- Closes the end of a rack power strip where the supply cord enters, carries a mounting bracket and stops the row of front panels.
- Datum: centre of the outer end face; "back" means toward the rear of the strip.
- Body: aluminium channel 43.6 square, wall 1.5, starting 4 inward. Screw ports for M3 lie 4.5 back and 18.5 up and down, and 18.5 back and 13 up and down. Heads are 6.9 × 1.65.
- Its front grooves are 1.9 deep, 1.3 behind the front, 41 across; the mouth is 38.6. Hook slots 1.9 wide, 39.1 between centres, end 4.6 behind the front.
- The first panel butts 13.5 inward, pressing outward with up to 80 N. Its lip reaches 2.5 further, 2.15 behind the front.
- Bracket: flat on the end face, two M4 screws 12 up and down, a peg 3 × 0.8 at 12 from the centre. It sits straight or turned 45 degrees either way.
- Cord: 7 thick, central, in a grommet for an 11 hole in a 2.5 wall.
- Height limit 44.45. 20,000 a year.

This cap joins a channel, a bracket, a cord and a panel row, so I mould it in PC-ABS V0, with the end face in one mould half and the tongue in the other.

The tongue has the panels' own section and runs 9.5 mm into the grooves. It takes the row's 80 N about 20 ahead of the centre. The cap then levers on the channel's rear edge, so the two nearer screws take up to 80 × 41.6 / (2 × 17.3) = 96 N each. Two ribs stiffen it and stop short of the panel's lip.

The screw heads sink 1.7 mm, just below the face, so the bracket lies flat. The upper and lower seats are 7.3 across at 18.5 from the centre. They would reach 22.15, past the 22 mm edge, so the seats are open to the side.

The bracket's M4 threads are brass inserts in blind bosses, so no screw can reach the wiring. Radial slots 3.6 wide and 1.2 deep take the peg at each angle. The end wall is 2.5 thick for the grommet.

CAD program (FreeCAD, mm):

```python
"""Cord cap."""

import math

import FreeCAD as App
import Part
from FreeCAD import Vector

HEIGHT = 44
DRAFT = 0.5
BODY = 43.6
OPENING = 38.6
BODY_WALL, LIP, GROOVE = 1.5, 1.3, 1.9  # a groove lies behind each lip
HOOK = 1.3
HOOK_DEPTH = 1.4
PORT_REACH = 18.5
PORTS = [(4.5, PORT_REACH, 90), (4.5, -PORT_REACH, -90), (PORT_REACH, 13, 0), (PORT_REACH, -13, 0)]
CORD_CAP = 4
TONGUE = 9.5
PANEL_WALL = 2
PLAY = 0.15
SIDE_PLAY = 0.3
LAP = 2.5
FLANGE_FRONT, FLANGE_BACK = LIP + PLAY, LIP + GROOVE - PLAY
FLANGE_SPAN, FLANGE_WIDTH = BODY - 2 * (LIP + SIDE_PLAY), 3
HOOKS_APART = FLANGE_SPAN - HOOK
PANEL_RIB = 1.2
WALL, RIB = 1.5, 1.8  # lugs, the bosses' floors and the extra thickness under the screw seats; the bosses' ribs
CLEAR_D = 3.4
CAP_WALL, CAP_SKIRT, CAP_CORNER, CAP_RIB = 2.5, 2.2, 0.8, 34
SEAT_D = 7.3
CORD_CAP_SEAT = 1.7
TONGUE_RIB, TONGUE_RIBS_APART = 6, 12
LUG_X, LUG_WIDTH, LUG_REACH, LUGS_APART = -9, 10, 2.5, BODY - 2 * BODY_WALL - 2 * SIDE_PLAY - WALL
BOLT_RADIUS, TILT = 12, 45  # straight or tilted either way; no quarter turn and no depth settings
INSERT_D = 5
INSERT_HOLE_DEPTH = 7.3
INSERT_BOSS = 9
PEG_SLOT = (7, 3.6, 1.2)
GROMMET_NECK = 11

ORIGIN = Vector(0, 0, 0)
UP, DOWN = Vector(0, 0, 1), Vector(0, 0, -1)


def inset(height):
    """How far a drafted face leans in over a height."""
    return height * math.tan(math.radians(DRAFT))


def block(size, height):
    """A drafted square block with rounded corners, standing on the cap's rim."""
    flat = size / 2 - CAP_CORNER
    low, high = size / 2, size / 2 - inset(height)
    bottom, top = -CORD_CAP, height - CORD_CAP
    section = Part.makePolygon([
        Vector(-low, -flat, bottom),
        Vector(low, -flat, bottom),
        Vector(high, -flat, top),
        Vector(-high, -flat, top),
        Vector(-low, -flat, bottom),
    ])
    middle = Part.Face(section).extrude(Vector(0, 2 * flat, 0))
    corner = Part.makeCone(
        CAP_CORNER, CAP_CORNER - inset(height), height, Vector(flat, flat, bottom), UP, 90
    )
    pieces = [middle.rotated(ORIGIN, UP, 90)]
    pieces += [corner.rotated(ORIGIN, UP, turn) for turn in (0, 90, 180, 270)]
    return middle.multiFuse(pieces).removeSplitter()


def slot(length, width, depth):
    """A slot along x, centred on the origin and running down from z = 0."""
    r = width / 2
    a = length / 2 - r
    outline = Part.Wire([
        Part.LineSegment(Vector(-a, -r, 0), Vector(a, -r, 0)).toShape(),
        Part.Arc(Vector(a, -r, 0), Vector(a + r, 0, 0), Vector(a, r, 0)).toShape(),
        Part.LineSegment(Vector(a, r, 0), Vector(-a, r, 0)).toShape(),
        Part.Arc(Vector(-a, r, 0), Vector(-a - r, 0, 0), Vector(-a, -r, 0)).toShape(),
    ])
    return Part.Face(outline).extrude(Vector(0, 0, -depth))


def screw_seats(z, depth, grow=0):
    """The seats of a cap's screws, each open to the side."""
    width = SEAT_D + 2 * grow
    seat = slot(SEAT_D + width, width, depth).translated(Vector(SEAT_D / 2, 0, 0))
    return [seat.rotated(ORIGIN, UP, way).translated(Vector(x, y, z)) for x, y, way in PORTS]


def rib(x, y, length, width, bottom):
    """A drafted rib from the cap's wall down to the bottom, centred on x, y."""
    depth = -CAP_WALL - bottom
    lean = inset(depth)
    wedge = Part.makeWedge(
        -length / 2, 0, -width / 2, -width / 2 + lean, -length / 2 + lean,
        length / 2, depth, width / 2, width / 2 - lean, length / 2 - lean,
    )
    return wedge.rotated(ORIGIN, Vector(1, 0, 0), -90).translated(Vector(x, y, -CAP_WALL))


def rib_pair(x, length, width, apart, bottom):
    """Two drafted ribs from the cap's wall down to the bottom, running rearward from x."""
    return [rib(x + length / 2, y, length, width, bottom) for y in (-apart / 2, apart / 2)]


# A hollow cap: its end face on z = 0, x rearward from its middle
inserts = [(0, BOLT_RADIUS), (0, -BOLT_RADIUS)]
cavity = block(HEIGHT - 2 * CAP_SKIRT, CORD_CAP - CAP_WALL)
cavity = cavity.cut(screw_seats(-CAP_WALL, WALL, CAP_SKIRT))  # floors of the screw seats
part = block(HEIGHT, CORD_CAP).cut(cavity)

# bosses, each on a rib from the front
boss_bottom = -INSERT_HOLE_DEPTH - WALL
boss_height = -CAP_WALL - boss_bottom
part = part.multiFuse([
    Part.makeCone(
        INSERT_BOSS / 2, INSERT_BOSS / 2 - inset(boss_height), boss_height, Vector(x, y, -CAP_WALL), DOWN
    )
    for x, y in inserts
])
part = part.multiFuse(rib_pair(-(HEIGHT - CAP_SKIRT) / 2, CAP_RIB, RIB, 2 * BOLT_RADIUS, boss_bottom))

# lugs that centre it in the body
part = part.multiFuse(
    rib_pair(LUG_X - LUG_WIDTH / 2, LUG_WIDTH, WALL, LUGS_APART, -CORD_CAP - LUG_REACH)
)

part = part.cut(screw_seats(0, CORD_CAP_SEAT))
clear_depth = CORD_CAP - CORD_CAP_SEAT
part = part.cut([
    Part.makeCone(
        CLEAR_D / 2, CLEAR_D / 2 + inset(clear_depth), clear_depth, Vector(x, y, -CORD_CAP_SEAT), DOWN
    )
    for x, y, _ in PORTS
])
part = part.cut([
    Part.makeCone(
        INSERT_D / 2, INSERT_D / 2 - inset(INSERT_HOLE_DEPTH), INSERT_HOLE_DEPTH, Vector(x, y, 0), DOWN
    )
    for x, y in inserts
])

# radial slots for the bracket's peg
peg_slot = slot(*PEG_SLOT).translated(Vector(BOLT_RADIUS, 0, 0))
for side in (0, 180):
    part = part.cut([peg_slot.rotated(ORIGIN, UP, side + tilt) for tilt in (-TILT, 0, TILT)])

# the tongue, which takes the row's thrust: a face with a hooked flange for each groove
front = -BODY / 2
tongue_bottom = -CORD_CAP - TONGUE
part = part.fuse(
    rib(front + PANEL_WALL / 2, 0, PANEL_WALL, OPENING - 2 * SIDE_PLAY, tongue_bottom)
)
flange = FLANGE_BACK - FLANGE_FRONT
part = part.multiFuse(
    rib_pair(front + FLANGE_FRONT, flange, FLANGE_WIDTH, FLANGE_SPAN - FLANGE_WIDTH, tongue_bottom)
)
part = part.multiFuse(
    rib_pair(front + FLANGE_FRONT, flange + HOOK_DEPTH, HOOK, HOOKS_APART, tongue_bottom)
)

# its ribs stop short of the cord panel's lip
part = part.multiFuse(
    rib_pair(
        front + PANEL_WALL / 2,
        PANEL_WALL / 2 + TONGUE_RIB,
        PANEL_RIB,
        TONGUE_RIBS_APART,
        tongue_bottom + LAP + SIDE_PLAY,
    )
)

part = part.cut(Part.makeCylinder(GROMMET_NECK / 2, CAP_WALL, Vector(0, 0, -CAP_WALL)))

result = part.removeSplitter()
Part.show(result)
```
